- Carries the type, serial number, supply data and mass of a plate-cutting gantry. The data are marked on it later, one machine at a time.
- It sits on a painted steel slope at the end of the machine, tilted 51 degrees. The flat area is 180 mm wide and 279 mm long, with a bend at its lower end.
- The steel behind it is part of a closed housing and should not be drilled.
- People brush past it with gloves and hoses.
- Must be readable by someone standing at the machine.
- Dry hall, with scale dust and some spatter.
- 40 a year.

Since the housing should not be drilled, the plate is glued on. That calls for a flat back, little weight and no holes.

I use 1 mm aluminium 5052, which does not rust and is stiff enough to stay flat while it is handled and stuck down. At 135 × 100 mm it leaves 22 mm of painted steel on each side of the 180 mm slope and gives room for several lines of large figures. Its weight, 135 × 100 × 1 mm at 2.7 g/cm³, is 36 g, which is nothing for a glued area of 135 cm².

The corners have a 3 mm radius so that they do not catch gloves or lift. It is laser-cut, which suits 40 a year without a die, and tumbled to take off the burr.

CAD program (build123d, mm):

```python
"""Rating plate."""

from build123d import *

RATING_PLATE = (135, 100, 1)


def both(size):
    return -size, size


def profile(plane, corners):
    """A sketch through the corners; a third number is the radius of that corner."""
    with BuildSketch() as sketch:
        area = sum(a[0] * b[1] - a[1] * b[0] for a, b in zip(corners, corners[1:] + corners[:1]))
        Polygon(*[c[:2] for c in (corners if area > 0 else corners[::-1])], align=None)
        for u, v, radius in (c for c in corners if len(c) > 2 and c[2]):
            fillet(sketch.vertices().sort_by_distance((u, v, 0))[0], radius)
    return plane * sketch.sketch


def window(u, v, radius=0):
    return [(u[0], v[0], radius), (u[1], v[0], radius), (u[1], v[1], radius), (u[0], v[1], radius)]


def prism(axis, span, corners, mode=Mode.ADD):
    """Extrudes corners given in (y, z), (x, z) or (x, y) over a span of X, Y or Z."""
    plane = {"X": Plane.YZ.offset(min(span)), "Y": Plane.XZ.offset(-max(span)), "Z": Plane.XY.offset(min(span))}[axis]
    extrude(profile(plane, corners), abs(span[1] - span[0]), dir=plane.z_dir, mode=mode)


with BuildPart() as plate:
    prism("Z", (0, RATING_PLATE[2]), window(both(RATING_PLATE[0] / 2), both(RATING_PLATE[1] / 2), 3))

result = plate.part
```
